- Holds a rubber keymat and its circuit board behind a console's front wall. 50 a year, indoors.
- Datum: middle of the keypad on the wall's back face.
- Wall: ABS; no screw may show in front. Two round pockets, 6.3 across and 0.8 deep, lie 66.5 either side.
- Keymat: 124 × 78, 1.5 thick, flat against the wall. Its plungers end 3.5 behind the wall. The key farthest into a corner lies 52 across and 29 down from the datum.
- Board: 142 × 84, with screw holes on 132 × 74. Its front must lie 5.5 behind the plungers. It has to come off for repair.
- Load: a hard press on the keys, 100 N, pushes the board backwards.
- Clear space round the board: 3 mm.

Plungers at 3.5 plus 5.5 to the board make the frame 9 mm deep. It is a ring with a step, two pegs and four screw holes, and at 50 a year I print it in PA12.

It is glued to the wall, so nothing shows in front. Two 6 mm pegs drop into the pockets and set its place while the glue cures. A step of 124.5 × 78.5, 1.5 deep, takes the mat, and the window inside it is 121 × 75. That leaves a 1.75 mm ledge, which laps the mat's edge by 1.5 mm and holds it against the wall while the keys stay free.

The board screws on from behind with four 2.9 mm tapping screws in 2.3 mm holes. A 100 N press in the middle is 25 N a screw. On the key farthest into a corner, the nearest screw takes up to 100 × (66 + 52) / 132 × (37 + 29) / 74 = 80 N. Over 5 mm of thread that is 80 / (π × 2.9 × 5) = 1.8 MPa in shear, which PA12 carries easily.

The part in OpenSCAD (millimetres):

```openscad
// Keypad frame. The origin is the middle of its back, where the board lies; z points to the wall, whose back face is at z = 9.

$fn = 96;

POCKET = 0.8;
KEYPAD_PEGS = 133;
KEYPAD_PEG = 6;
KEYPAD_BOARD = [142, 84];
KEYPAD_SCREWS = [132, 74];
KEYPAD_DEEP = 9;
KEYMAT = [124, 78, 1.5];
SIDES = [1, -1];
eps = 0.01;

module grid(across, along) {
    for (j = SIDES, i = SIDES)
        translate([i * across / 2, j * along / 2])
            children();
}

// A locating peg with its lead-in, rooted in the face at z = 0.
module peg(d, length, lead_in) {
    rotate_extrude()
        polygon([
            [0, -eps],
            [d / 2, -eps],
            [d / 2, length - lead_in],
            [d / 2 - lead_in, length],
            [0, length]
        ]);
}

module rounded(wide, high, radius) {
    offset(r = radius)
        square([wide - 2 * radius, high - 2 * radius], center = true);
}

difference() {
    linear_extrude(KEYPAD_DEEP)
        rounded(KEYPAD_BOARD[0], KEYPAD_BOARD[1], 3);

    translate([0, 0, -eps])
        linear_extrude(KEYPAD_DEEP + 2 * eps) {
            rounded(KEYMAT[0] - 3, KEYMAT[1] - 3, 2);
            grid(KEYPAD_SCREWS[0], KEYPAD_SCREWS[1])
                circle(d = 2.3);
        }

    translate([0, 0, KEYPAD_DEEP - KEYMAT[2]])
        linear_extrude(5)
            rounded(KEYMAT[0] + 0.5, KEYMAT[1] + 0.5, 2);
}

for (side = SIDES)
    translate([side * KEYPAD_PEGS / 2, 0, KEYPAD_DEEP])
        peg(KEYPAD_PEG, POCKET, 0.3);
```
